The rear caster of a toy swivels under its battery door, and this part joins the two. Heights are above the floor, on the swivel axis.

- Caster fork (plastic): bore 1.94 mm from 10 to 12.95 mm, widening at 45° to 2.44 mm at 13.2 mm, then 2.44 mm up to its top at 14.6 mm. The fork must stay on for good.
- Door (plastic): bearing bore 2.6 mm from 14.65 to 24.2 mm. The fork must turn freely in it, and the joint is closed from above.
- Above the bearing lie two round cells, up to 14.5 mm in diameter, with their axes at 30 mm, 7.85 mm to each side.
- When a hand leans on the toy, the roller pushes up with 65 N, 8 mm off the axis. The fork's top bears on the door over a 3.8 mm circle.
- 50,000 a year.

It is a headed pin, dropped through the door and pressed into the fork. The head is 3.8 mm across and 0.9 mm high, which fits between the cells, and it leaves 0.25 mm of float so that the fork turns freely.

The journal is 2.5 mm across. The pressed tip steps down to 2 mm and carries a rolled knurl, so the knurl passes the bearing without scoring it.

The bearing circle takes up some of the lever: 65 x (8 - 1.9) = 397 N·mm, or 259 MPa in the journal. About three quarters of that moment reaches the 2 mm step inside the fork, which gives roughly 380 MPa. Cold-worked C10C yields near 400 MPa, so this is the weak section and needs a load test.

Cold heading forms head and step from wire without cutting, and it hardens the steel a little on the way.

The part in FreeCAD (millimetres):

```python
"""Caster stem, head up. The origin is at its tip, 10 mm above the floor. The knurl on the 2 mm tip, which is pressed into the fork, is drawn plain."""

import FreeCAD as App
import Part
from FreeCAD import Vector

LEAD_IN = 0.3
END_FLOAT = 0.2
SHAFT_D = 2
JOURNAL_D = 2.5
CROWN_TOP = 14.6
STEM_LOW = 10
STEM_STEP = 13.2
STEM_BOSS_H = 9.6
STEM_HEAD_D = 3.8
STEM_HEAD_H = 0.9
STEP_LENGTH = 0.5


def turned(*profile):
    points = [Vector(x, 0, z) for x, z in profile]
    face = Part.Face(Part.makePolygon(points + points[:1]))
    return face.revolve(Vector(0, 0, 0), Vector(0, 0, 1), 360)


def headed_pin(d, length, head_d, head_h):
    top = length + head_h
    return (0, 0), (d / 2 - LEAD_IN, 0), (d / 2, LEAD_IN), (d / 2, length), (head_d / 2, length), (head_d / 2, top - LEAD_IN), (head_d / 2 - LEAD_IN, top), (0, top)


STEM_TIP = STEM_STEP - STEM_LOW
STEM_PROFILE = ((0, 0), (SHAFT_D / 2 - LEAD_IN, 0), (SHAFT_D / 2, LEAD_IN), (SHAFT_D / 2, STEM_TIP - STEP_LENGTH / 2), (JOURNAL_D / 2, STEM_TIP + STEP_LENGTH / 2),
                *headed_pin(JOURNAL_D, CROWN_TOP + STEM_BOSS_H + END_FLOAT - STEM_LOW, STEM_HEAD_D, STEM_HEAD_H)[3:])

result = turned(*STEM_PROFILE)
Part.show(result)
```
